- Upright panel on the centre line of a delivery robot's cabin, between two orders of up to 5 kg. Staff pull it out forward for wide loads; it must stay put unless both doors are open.
- Datum: mid-length on the floor; x rearward, z up, mm.
- Cabin floor z 259; back wall x 150, meeting the floor in a radius of 12; roof z 559, which may sink 2 under load, with a liner under it behind x -102, at z 554 falling to 547.
- Guides take 4 mm sheet: on the back wall, bottoms at x 148.5, z 287 to 357 and 427 to 497; under the roof, bottom at z 557.5, x -212 to -142.
- Floor groove, 4 deep, from the front to x -216.
- Lamp on the back wall: z 510 to 534, 16 deep.
- Door seal: 6.4 under the skin, which lies at x -274 at z 255, -266 at 400, -253 at 555.
- Grip: 4 mm cross piece, 18 × 28, underside z 302, front 15.5 under the skin, halved in.
- 3,000 a year.

The guides settle the thickness, and nothing here needs a third dimension, so I laser-cut the panel from 4 mm ASA sheet. A mould would buy nothing.

Its outline follows the cabin with just enough air to slide. The back edge stops at x = 148, half a millimetre off the guides' bottoms. It steps forward to x = 132 at the lamp, 2 clear of it. In the roof guide the top edge lies at z = 555, which leaves 2.5, so a roof that has sunk by 2 still doesn't pinch it. Behind the liner's edge the top drops to z = 552 and below.

A foot 3.5 deep runs in the floor groove and holds the front end against a sideways push. The groove is open ahead, so the panel slides straight out. The front edge runs 8 under the skin, 1.6 behind the door seal.

A slot 4.4 high takes the grip, halfway into it. The extra 0.4 allows for scatter in sheet thickness; glue fills it. Because the grip reaches behind both doors, one open door isn't enough to free the panel.

The part in CadQuery (millimetres):

```python
"""Divider."""

import math
import cadquery as cq

WALL = 3  # moulded shells
BODY_ROWS = [(60, 263), (140, 271), (230, 274.5), (400, 266), (580, 251), (720, 236), (835, 218), (900, 200), (940, 182), (1070, 110)]  # height, reach of the nose
PAD = 4
FLOOR_Z, ROOF_Z = 252, 559  # faces of the plates under and over the cabin
JAMB_X = -102
BACK_X = 150
LAMP_Z, LAMP = 522, (200, 24, 16)
DIVIDER = 4
DIVIDER_IN, GROOVE = 8, (50, 4)  # a divider's front edge lies so far under the skin, and its foot in a groove of the sill: length, depth
DIVIDER_DROP = (4, 7)  # its top edge lies so far under the roof, in the rail and at the liner's mouth, so that it slides in a loaded robot
GRIP, GRIP_IN, GRIP_Z = (18, 28), 15.5, 50  # a cross piece behind both leaves, so that a divider comes out only when both are open
GRIP_SLOT = DIVIDER + 0.4  # in grip and divider, for the sheet's scatter; methacrylate glue fills the rest


def between(rows, at):
    """The value at that place, on a smooth curve through the given rows that never overshoots them."""
    rates = [(b[1] - a[1]) / (b[0] - a[0]) for a, b in zip(rows, rows[1:])]
    slopes = [rates[0], *(2 * p * q / (p + q) if p * q > 0 else 0 for p, q in zip(rates, rates[1:])), rates[-1]]
    k = max(i for i in range(len(rows) - 1) if rows[i][0] <= at)
    (start, a), (end, b) = rows[k], rows[k + 1]
    h = end - start
    t = (at - start) / h
    return (1 + 2 * t) * (1 - t) ** 2 * a + t * (1 - t) ** 2 * h * slopes[k] + t * t * (3 - 2 * t) * b + t * t * (t - 1) * h * slopes[k + 1]


def nose_x(z, inset):
    """Where the front of the body lies, inset under its skin."""
    lean = (between(BODY_ROWS, z + 2) - between(BODY_ROWS, z - 2)) / 4
    return round(inset * math.hypot(1, lean) - between(BODY_ROWS, z), 1)


floor, roof = FLOOR_Z + PAD + WALL, ROOF_Z
grip_z = FLOOR_Z + GRIP_Z
grip_x = nose_x(grip_z, GRIP_IN)
groove_end = round(nose_x(FLOOR_Z, DIVIDER_IN)) + GROOVE[0]
back, under_lamp, heel, foot = BACK_X - 2, LAMP_Z - LAMP[1] / 2 - 2, groove_end - 1, floor - GROOVE[1] + 0.5
in_rail, at_mouth = (roof - drop for drop in DIVIDER_DROP)
front_z = [in_rail + (foot - in_rail) * k / 4 for k in range(5)]
front = [(nose_x(z, DIVIDER_IN), z, 2 * (k in (0, 4))) for k, z in enumerate(front_z)]

# corners: x, z, radius
outline = [
    (heel, foot, 2),
    (heel, floor, 0),
    (back, floor, 15),
    (back, under_lamp, 2),
    (back - LAMP[2], under_lamp, 3),
    (back - LAMP[2], roof - 13, 4),
    (JAMB_X - 4, at_mouth, 0),
    (JAMB_X - 14, in_rail, 0),
    *front,
]

sheet = cq.Workplane("XZ").polyline([(x, z) for x, z, r in outline]).close().extrude(DIVIDER / 2, both=True)
for x, z, r in outline:
    if r:
        sheet = sheet.edges(cq.selectors.NearestToPointSelector((x, 0, z))).fillet(r)

slot = (
    cq.Workplane("XY")
    .box(GRIP_IN + GRIP[0] / 2, 2 * DIVIDER, GRIP_SLOT, centered=(False, True, False))
    .translate((grip_x - GRIP_IN, 0, grip_z))
)

result = sheet.cut(slot)
```
